The fixed body of a bench-top linear stage carries a 60 mm table that runs ±27 mm along y on 3.5 mm balls centred at x ±20.8, z 20.5 from the middle of the underside, each row kept in the table by a 0.6 mm wire at x ±18.65 and the same height; the table's saddle clears x ±21.1 up to z 24, and its 25 mm wide nut bracket hangs to z 7.5 on the left and 9.5 on the right. M4 bench screws stand at (±25,±25) and (±25,±50), M3 stop screws in 5 mm sleeves at (−7,−40) and (−7,40.5), M2 board screws at (7.5,−53) and (4.5,53) with a 1.2 mm lead between, its cover on M2 at (6.5,±22), and M2.5 for outside sensors on the left at z 5, y ±7.5, ±40 and ±55. The end y −70 takes a bearing block: M3 at x/z ±17.5/17 and ±13/4, 2.5 mm dowels at ±22.5/7.5, a 10 by 4 cable tunnel at 4/4.3; 98 N may press on the table's edge; dry rooms, 500 yearly.

Small balls press hard, so I mill the base from 100Cr6 bar, induction harden the rail heads to 60 HRC and grind underside, sides, raceways and the block's face. Nickel keeps off rust, but it would flake under the balls, so the raceways get their last grind after plating and run bare in grease.

Two rails, 6 mm wide and 23.5 high, stand 0.5 mm under the saddle's roof. Between them a 29 mm channel passes the nut bracket with 2 mm each side, 0.5 mm over the floor and 0.3 mm at its rounded corner. Each raceway is a 90 degree vee that a straight wheel can grind, and 3.35 mm of rail remains behind its relief slot. The vees flare 0.3 mm over their last 1.5 mm, so the loaded table slides on.

A 40 mm wide relief, 2 mm deep, leaves two 10 mm ground pads under the bench screws. It stops 12 mm short of the block's end, clear of the lower M3 holes. Screw heads sink into the 13 mm flanges, and the lead lies in a 2 x 2 mm groove.

The model, in CadQuery:

```python
"""Base."""

import math

import cadquery as cq

AXIS_Z = 15  # ball screw and motor
TRAVEL = 50
OVERRUN = 2
EDGE = 0.3  # broken edges and lead-ins
PITCH = {1.6: 0.35, 2: 0.4, 2.5: 0.45, 3: 0.5, 4: 0.7}  # ISO coarse threads
CLEAR = {1.6: 1.8, 2: 2.4, 2.5: 2.9, 3: 3.4, 4: 4.5}  # ISO 273 medium clearance holes
MOUTH = 0.4  # a tapped hole is countersunk this much over its size
BASE_W, BASE_L, FLANGE_H = 60, 140, 13
RAIL_IN, RAIL_OUT, RAIL_TOP = 14.5, 20.5, 23.5
FLOOR_Z, FLOOR_R = 7, 3
ROOT_R = 0.5  # inside corners of the hardened pieces
LAND_W, LAND_DROP = 2.5, 0.3  # low land along each flange
MOUNT_BORE = 8
MOUNT_SINK = 4.5
MOUNT_HOLES = [(x, y) for x in (-25, 25) for y in (-50, -25, 25, 50)]
BASE_SIDE_Y, BASE_SIDE_Z, BASE_SIDE_TAP = (-55, -40, -7.5, 7.5, 40, 55), 5, 4  # M2.5 for outside sensors
DUCT_X, DUCT_W, DUCT_DEEP, DUCT_L = 10.5, 2, 2, 82  # groove for the far sensor's lead
DUCT_CROSS = 5.4  # cross slot under the lead's solder joints
DUCT_SCREWS = [(6.5, -22), (6.5, 22)]
HOLLOW_W, HOLLOW_DEEP = 40, 2  # relief that leaves two ground pads under the mounting holes
HOLLOW_END, HOLLOW_R = -58, 9  # it ends short of the lower block screws
BALL_D = 3.5
BALL_X = 20.8
BALL_Z = 20.5
PRELOAD = 0.002  # the balls are this much larger than the room between opposite flanks
FLANK = (BALL_D - PRELOAD) / 2
ENTRY, ENTRY_L = 0.3, 1.5  # each raceway flares at its ends, so that the loaded table slides on
RAIL_EASES = [(0, ENTRY), (ENTRY_L, 0)]
RELIEF_W, RELIEF_REACH = 1, 2.95  # slot at each raceway's root, for the wheel and the retaining wire
NUT_FLANGE_T = 3.5
BRACKET_L = 13
BRACKET_Y = -1.5
BUFFER_D = 10
STOP_X = -7
SLEEVE_D = 5
SLEEVE_SEAT = 1.2
STOPS = [(STOP_X, -TRAVEL / 2 - OVERRUN + BRACKET_Y - BRACKET_L / 2 - BUFFER_D / 2),
         (STOP_X, TRAVEL / 2 + OVERRUN + BRACKET_Y + BRACKET_L / 2 + NUT_FLANGE_T + BUFFER_D / 2)]
BLOCK_SCREWS, BLOCK_TAP = [(-17.5, 2), (17.5, 2), (-13, -11), (13, -11)], 8
DOWELS = [(-22.5, -7.5), (22.5, -7.5)]
DOWEL_D = 2.5
DOWEL_IN = 5
DOWEL_GRIP = 0.02
DOWEL_DRILL = 2.3
DOWEL_CHIPS = 1
WAY_X, WAY_Z, WAY_W, WAY_H = 4, 4.3, 10, 4  # tunnel that passes the sensor lead with its plug
WELL_L, WELL_R = 7.5, 2.2  # well in the channel's floor that leads down to it
NEAR_SCREW = (7.5, -53)
FAR_SCREW = (4.5, 53)
LEAD_HOLES = [(DUCT_X + x, -38) for x in (-1.6, 0, 1.6)]
BLOCK_Y = -BASE_L / 2
UP = (True, True, False)


def drill_depth(size, thread):
    """How deep the core hole of a blind thread goes."""
    return thread + 1.6 * PITCH[size]


def tapped(part, face, points, size, thread=None):
    """Tapped holes down from points on a face; without a thread length they go through."""
    part = part.copyWorkplane(face).pushPoints(points).cskHole(size, size + MOUTH, 90, thread)
    if thread is not None:
        part = part.pushPoints(points).hole(size - PITCH[size], drill_depth(size, thread))
    return part


def raceway(y, ease):
    """The room for a loaded row, between four flanks: two lie in a rail, two in the table. ease sets the flanks back."""
    section = cq.Workplane("XZ", origin=(BALL_X, y, BALL_Z))
    return section.polygon(4, 2 * math.sqrt(2) * (FLANK + ease)).val()


def raceways(length, eases):
    """Both raceways with their reliefs. eases: (distance from each end, how far the flanks are set back there)."""
    half = [(length / 2 - back, ease) for back, ease in eases]
    sections = half + [(-y, ease) for y, ease in reversed(half)]
    groove = cq.Solid.makeLoft([raceway(y, ease) for y, ease in sections], True)
    relief = cq.Workplane(origin=(BALL_X, 0, BALL_Z)).box(2 * RELIEF_REACH, length, RELIEF_W)
    return cq.Workplane(obj=groove).union(relief).mirror("YZ", union=True)


base = (
    cq.Workplane()
    .box(BASE_W, BASE_L, FLANGE_H - LAND_DROP, centered=UP)
    .union(cq.Workplane().box(BASE_W - 2 * LAND_W, BASE_L, FLANGE_H, centered=UP))
    .union(cq.Workplane().box(2 * RAIL_OUT, BASE_L, RAIL_TOP, centered=UP))
    .cut(cq.Workplane(origin=(0, 0, FLOOR_Z)).box(2 * RAIL_IN, BASE_L, RAIL_TOP - FLOOR_Z, centered=UP))
)
base = (
    base.edges("|Y")
    .filter(lambda e: abs(e.Center().z - FLOOR_Z) < 0.1)
    .fillet(FLOOR_R)
)
base = (
    base.edges("|Y")
    .filter(lambda e: abs(abs(e.Center().x) - RAIL_OUT) + abs(e.Center().z - FLANGE_H) < 0.1)
    .fillet(ROOT_R)
)
base = (
    base.edges("|Y")
    .filter(lambda e: e.Center().z > RAIL_TOP - 0.1 or abs(e.Center().x) > BASE_W / 2 - 0.1)
    .chamfer(EDGE)
)
base = base.cut(raceways(BASE_L, RAIL_EASES))

hollow = (
    cq.Workplane(origin=(0, (HOLLOW_END + BASE_L) / 2, 0))
    .rect(HOLLOW_W, BASE_L - HOLLOW_END)
    .extrude(HOLLOW_DEEP)
    .edges("|Z")
    .fillet(HOLLOW_R)
)
well = (
    cq.Workplane(origin=(WAY_X, BLOCK_Y, WAY_Z - WAY_H / 2))
    .rect(WAY_W, 2 * WELL_L)
    .extrude(FLOOR_Z)
    .edges("|Z")
    .fillet(WELL_R)
)
duct_floor = cq.Workplane(origin=(0, 0, FLOOR_Z - DUCT_DEEP))
duct = duct_floor.pushPoints([(DUCT_X, 0)]).slot2D(DUCT_L, DUCT_W, 90).extrude(2 * DUCT_DEEP)
cross = (
    cq.Workplane(origin=(0, 0, FLOOR_Z - DUCT_DEEP))
    .pushPoints([LEAD_HOLES[1]])
    .slot2D(DUCT_CROSS, DUCT_W)
    .extrude(2 * DUCT_DEEP)
)
base = base.cut(hollow).cut(well).cut(duct.union(cross))

flange = cq.Workplane(origin=(0, 0, FLANGE_H))
floor = cq.Workplane(origin=(0, 0, FLOOR_Z))
seat = cq.Workplane(origin=(0, 0, FLOOR_Z - SLEEVE_SEAT))
side = cq.Workplane("ZY", origin=(-BASE_W / 2, 0, BASE_SIDE_Z))
end = cq.Workplane("XZ", origin=(0, BLOCK_Y, AXIS_Z))

base = (
    base.copyWorkplane(flange)
    .pushPoints(MOUNT_HOLES)
    .cboreHole(CLEAR[4], MOUNT_BORE, MOUNT_SINK)
)
base = tapped(base, floor, [NEAR_SCREW, FAR_SCREW, *DUCT_SCREWS], 2)
base = base.copyWorkplane(floor).pushPoints(STOPS).hole(SLEEVE_D, SLEEVE_SEAT)
base = tapped(base, seat, STOPS, 3)
base = tapped(base, side, [(0, y) for y in BASE_SIDE_Y], 2.5, BASE_SIDE_TAP)
base = tapped(base, end, BLOCK_SCREWS, 3, BLOCK_TAP)
# reamed holes; the pin stops where the reaming ends
base = (
    base.copyWorkplane(end)
    .pushPoints(DOWELS)
    .cskHole(DOWEL_D - DOWEL_GRIP, DOWEL_D + 2 * EDGE, 90, DOWEL_IN)
    .pushPoints(DOWELS)
    .hole(DOWEL_DRILL, DOWEL_IN + DOWEL_CHIPS)
)

result = base
```
